This part joins a bought tyre to the output of a reducer on a 2 tonne warehouse vehicle. Measure along the axle from the reducer's output flange, outboard positive.

- **Flange:** 84 mm across, six M8 threads on a 64 circle, and a 44 mm pilot standing 22 out.
- **Tyre:** 200 by 70 on a steel band with a 160 bore, pressed on. It must lie from -42 to +28.
- **Reducer nose:** 90 mm across, up to -21.
- **Fixed screw heads round the nose:** within a 129 circle, up to -42.
- **Supporting plate:** its face is at -50.
- **Cap:** a thin disc closes the outboard side with three M4 screws on a 150 circle.

The wheel carries up to 8.6 kN and 250 N m, and rolls over 5 mm floor steps. Dry floor, 240 a year.

The reducer's nose reaches 21 mm inside the tyre and the screw heads end level with the tyre's inboard edge, so the hub becomes a cup turned from C45.

- **Cup:** 140 bore, 46 deep. It passes the 129 circle of screw heads with 5.5 mm all round, and its rim stops 4 mm short of the supporting plate.
- **Web:** 14 thick on the flange. The tyre's middle lies only 7 mm from the flange face, so the load hardly bends it.
- **Tyre seat:** 160.2 for a 160 bore, so the band is 0.2 tight. A rim 168 across and 4 thick stops it when it is pressed on. The wall under it is 10 mm.
- **Screws:** 250 N m on the 64 circle is 7.8 kN. Six M8 clamped at about 17 kN hold 15 kN at friction 0.15.

The M4 threads go 8 deep into the outer wall. Every main surface is round, so one lathe job gives the form and only the screw holes are drilled.

The model, in FreeCAD:

```python
"""Wheel hub. z along the axle from the hub's inner face; the cup goes over the reducer's nose."""

import FreeCAD as App
import Part
from FreeCAD import Vector

WHEEL_W = 70
CAP_PCD = 150
CAP_TAP = 8
CLEAR = {3: 3.4, 4: 4.5, 5: 5.5, 6: 6.6, 8: 9, 10: 11, 12: 13.5}
PITCH = {3: 0.5, 4: 0.7, 5: 0.8, 6: 1, 8: 1.25, 10: 1.5, 12: 1.75}
LEAD_IN = 0.5
HUB_D, HUB_CUP_D, HUB_SEAT, HUB_WEB, HUB_PILOT, HUB_PCD = 160, 140, 46, 14, 44, 64
HUB_RIM_D, HUB_RIM_T, TYRE_PRESS = 168, 4, 0.2  # the tyre's steel band is pressed on up to the rim
HUB_L = WHEEL_W + HUB_RIM_T
ORIGIN, AXLE = Vector(0, 0, 0), Vector(0, 0, 1)


def turned(points, broken=()):
    """Half the section of a round piece from (diameter, z); the corners listed in broken get the lead-in chamfer."""
    corners = [Vector(d / 2, 0, z) for d, z in points]
    outline = []
    for k, p in enumerate(corners):
        if k in broken:
            for q in (corners[k - 1], corners[(k + 1) % len(corners)]):
                outline.append(p + (q - p).normalize() * LEAD_IN)
        else:
            outline.append(p)
    return Part.Face(Part.makePolygon(outline + outline[:1]))


def tapped(d, depth):
    """A blind tapped hole, downward from z = 0, with its tap drill running on to a point."""
    core, drilled = d - PITCH[d], depth + 3 * PITCH[d]
    return round_piece([(0, 0), (0, -drilled - 0.18 * core), (core, -drilled), (core, -depth), (d, -depth), (d, 0)])


def round_piece(points, broken=()):
    return Part.makeSolid(turned(points, broken).revolve(ORIGIN, AXLE, 360))


face, d = HUB_SEAT + HUB_WEB, HUB_D + TYRE_PRESS
hub = round_piece([(HUB_CUP_D, 0), (HUB_RIM_D, 0), (HUB_RIM_D, HUB_RIM_T), (d, HUB_RIM_T), (d, HUB_L),
                   (HUB_CUP_D, HUB_L), (HUB_CUP_D - 2 * (HUB_L - face), face), (HUB_PILOT, face),
                   (HUB_PILOT, HUB_SEAT), (HUB_CUP_D, HUB_SEAT)], (0, 1, 4, 8))

bolt_hole = Part.makeCylinder(CLEAR[8] / 2, HUB_L, Vector(HUB_PCD / 2, 0, 0))
cap_hole = tapped(4, CAP_TAP).translated(Vector(CAP_PCD / 2, 0, HUB_L))
holes = [bolt_hole.rotated(ORIGIN, AXLE, 30 + 60 * i) for i in range(6)]
holes += [cap_hole.rotated(ORIGIN, AXLE, 120 * i) for i in range(3)]

result = hub.cut(holes)
Part.show(result)
```
